A gear in a roller's drive needs a fixed shaft to turn on, held at one end only.

Measure from the face of the iron boss that holds it. The boss has a 16 mm bore, 49.5 mm deep, with a flat floor and a small hole through it for driving the shaft out. An M8 set screw comes in square to the bore, 37.25 mm below the boss face. Outside, the gear and its 16 mm bronze bush are 20 mm wide and need 0.5 mm of end play. A 28 mm washer, a spring washer and an M8 x 16 screw keep them on.

The teeth push sideways on the gear's middle with up to 1300 N. Slow turning, greased. There are two in each machine, so 1200 a year.

Length does the setting here. The shaft is 70 mm long and is pushed home on the bore's floor, so it stands out 20.5 mm. The washer then clamps on the shaft's end, and the 20 mm gear keeps its 0.5 mm of play without shims.

C45 bar is turned and ground to 15.94 mm, which slides into the boss and runs in the bush with 0.06 mm of clearance. Bending at the boss face is 1300 N × 10.25 mm = 13 Nm. That gives about 35 MPa, so the steel needs no hardening for strength.

A milled flat, 12 mm long and 1.5 mm deep, is centred 12.25 mm from the inner end, under the set screw. It stops the shaft turning or creeping out, and keeps the screw's burr below the round surface. The outer end is tapped M8, 15 mm deep, with drill room to 20 mm.

The model, in FreeCAD:

```python
"""Stub shaft. z = 0 is its inner end, on the bore's floor; the boss face is at z = 49.5, and the tapped end is on top."""

import FreeCAD as App
import Part
from FreeCAD import Vector

PLAY = 0.06
END_THREAD, END_TAP, END_DRILL = 8, 15, 20
FRAME_IN = 507
FRAME_T = 45
FRAME_OUT = FRAME_IN + FRAME_T
FRAME_X = FRAME_IN + FRAME_T / 2
END_PLAY = 0.25
BLOCK_L = 58
FACE = 20
GEAR_HUB_L = 8
GEAR_IN = FRAME_X + BLOCK_L / 2 + 0.5
STUB_D = 16
STUB_L = 70
BOSS_H = GEAR_IN + GEAR_HUB_L - END_PLAY - FRAME_OUT
STUB_DEPTH = STUB_L - FACE - 2 * END_PLAY
STUB_FLAT, STUB_FLAT_L, STUB_FLAT_Z = 6.5, 12, STUB_DEPTH - BOSS_H - FRAME_T / 2  # for the set screw

flat = Part.makeBox(
    STUB_D, STUB_D, STUB_FLAT_L, Vector(-STUB_FLAT - STUB_D, -STUB_D / 2, STUB_FLAT_Z - STUB_FLAT_L / 2)
)

stub = Part.makeCylinder((STUB_D - PLAY) / 2, STUB_L)
stub = stub.makeChamfer(1, [e for e in stub.Edges if isinstance(e.Curve, Part.Circle)])

drill = Part.makeCylinder(3.4, END_DRILL, Vector(0, 0, STUB_L - END_DRILL))
thread = Part.makeCylinder(END_THREAD / 2, END_TAP, Vector(0, 0, STUB_L - END_TAP))
stub = stub.cut(drill.fuse(thread)).cut(flat)

result = stub.removeSplitter()
Part.show(result)
```
